Through the centre of a robot's wrist joint runs a sleeve that turns with the output, shields the cables from a rotor spinning at 3,000 rpm round them, and carries the output's angle sensor ring at its far end. From the inner face of the output flange, whose 10.2 mm bore is 6 mm deep, a shaft seal for 9.5 to 11.5 mm shafts follows at once, a ball bearing of 10 mm bore and 4 mm width starts at 73 mm, and the sensor's hub, also of 10 mm bore, ends at 87.9 mm. The rotor's bore is 12.5 mm, a 4.2 mm loom and a 2 mm lead pass side by side, only seal and bearing drag load it, and 600 are needed a year.

Between cables that need 6.2 mm and a rotor with a 12.5 mm bore, a stock drawn tube of 11.11 × 8 mm fits as it comes. It clears the spinning rotor by 0.7 mm all round. Only the ends are turned, which keeps 600 a year cheap.

One end is reduced to 10.225 mm over 6 mm and pressed into the flange, with 0.025 mm of interference. Drag is the only torque, so the fit needs no key or screw. The step behind it meets the flange's face and sets the depth.

The other end is turned to 9.99 mm over 15 mm, for the bearing and then the sensor's hub. Its step locates the bearing, and about 1 mm of wall remains.

Both ends of the bore are chamfered 0.3 mm, because the cables twist there as the wrist turns. Aluminium 6061-T6 keeps weight off the end of the arm, and is anodised.

The model, in FreeCAD:

```python
"""Small cable tube. The output flange's inner face lies at z = -45.5, and z runs toward the sensor's end."""

import FreeCAD as App
import Part
from FreeCAD import Vector

BEARING_FLOAT = 0.02
BEARING_PLATE_T, PLATE_SPIGOT, BRAKE_H = 7, 3, 14
ENCODER_RING_H = 1.5
ENCODER_GAP = 0.8
CHIP_H = 1
HUB_H = 5
TAIL_BEARING_W = 4
LOWER_SPACER = 25
BOARD_T = 1.6
LEAD_ROOM = 3

web, gear_ring_face = 6, -38.5
spline = (50, 36.4, 7)
front_bearing = -27.5
bearing, stator, tail_bearing = (17, 26, 5), (44, 28, 15), (10, 15, TAIL_BEARING_W)
tube, tube_grip = (11.112, 8, 10.2), 0.025

gear_face = gear_ring_face - spline[2]
web_face = gear_face - web
stator_z = front_bearing + bearing[2] + 2
sleeve_end = stator_z + stator[2] + LEAD_ROOM + PLATE_SPIGOT
brake_z = sleeve_end + BEARING_PLATE_T
motor_hub_z = brake_z + BRAKE_H + 0.5
shaft_end = motor_hub_z + HUB_H
tail_bearing_z = shaft_end + 0.5
reader_z = brake_z + LOWER_SPACER
output_ring_z = reader_z + BOARD_T + CHIP_H + ENCODER_GAP
tube_end = output_ring_z + ENCODER_RING_H + HUB_H


def section(points):
    """Half a round piece, (radius, z), to revolve about z."""
    corners = [Vector(r, 0, z) for r, z in points]
    return Part.Face(Part.makePolygon(corners + corners[:1]))


def cable_tube_profile():
    outside, bore, end = (d / 2 for d in tube)
    pressed, tail = end + tube_grip / 2, (tail_bearing[0] - BEARING_FLOAT / 2) / 2
    return [
        (bore, web_face + 0.3), (bore + 0.3, web_face),
        (pressed - 0.4, web_face), (pressed, web_face + 0.4),
        (pressed, gear_face), (outside, gear_face),
        (outside, tail_bearing_z), (tail, tail_bearing_z),
        (tail, tube_end - 0.3), (tail - 0.3, tube_end),
        (bore + 0.3, tube_end), (bore, tube_end - 0.3),
    ]


result = section(cable_tube_profile()).revolve(Vector(0, 0, 0), Vector(0, 0, 1), 360)
Part.show(result)
```
